A small finger-spun top needs a flywheel that stores most of its energy and keeps its mass low. It goes on a beech spindle of 2.6 g from above and sits on a shoulder 13 mm across, which is the datum; from there a round seat, 9.95 mm thick, rises 14.9 mm, and over it the spindle narrows to a finger stem. Loose balls must roll under the flywheel to the spindle, and their tops are 3 mm below the datum when the top is upright; it also runs leaning. The top turns at up to 3,000 rpm and falls on its edge at the end of every turn. A child may pull at it with 100 N. The finish must be safe to lick, and 20,000 are needed each year.

Beech rod with the grain along the axis suits this piece: the wood is much alike all round, which helps balance, and the bore offers side grain to the glue. The disc is turned and reamed, then tumbled and painted black, with the bore left bare.

At 39 mm across it weighs about 7.6 g, three times the spindle. The 10 mm bore leaves 0.05 mm for glue over a length of 13.9 mm. That joint has 434 mm², so 100 N gives 0.23 MPa. The seat shows 1 mm above it.

A flat land, 16 mm across, covers the whole 13 mm shoulder and sets the disc square. From there the underside curves up at R40 and is 3 mm higher near the rim, which gives the balls more room when the top leans. The upper face has the same curve. Both run smoothly into a rim of 4 mm radius, which has no thin edge to chip when the top falls.

The part in CadQuery (millimetres):

```python
"""Disc. The origin is on the axis, in the middle plane of the rim; the shoulder, the datum, meets the land at z = -6.69."""

from math import sqrt
import cadquery as cq

disc_d = 39
disc_h = 15
rim_r = 4
bore_d = 10  # glued on the spindle's seat
land_d = 16  # flat under the disc
rim_x = disc_d / 2 - rim_r
crown_r = (rim_x**2 + (disc_h / 2) ** 2 - rim_r**2) / (disc_h - 2 * rim_r)
crown_drop = crown_r - disc_h / 2
rim_joint = (rim_x * crown_r / (crown_r - rim_r), crown_drop * rim_r / (crown_r - rim_r))
land_z = crown_drop - sqrt(crown_r**2 - (land_d / 2) ** 2)
bore_z = sqrt(crown_r**2 - (bore_d / 2) ** 2) - crown_drop
crown_z = sqrt(crown_r**2 - rim_x**2) - crown_drop  # height of the crown at rim_x

disc = (
    cq.Workplane("XZ")
    .moveTo(land_d / 2, land_z)
    .threePointArc((rim_x, -crown_z), (rim_joint[0], -rim_joint[1]))
    .threePointArc((disc_d / 2, 0), rim_joint)
    .threePointArc((rim_x, crown_z), (bore_d / 2, bore_z))
    .lineTo(bore_d / 2, land_z)
    .close()
    .revolve(360, (0, 0, 0), (0, 1, 0))
)

result = disc
```
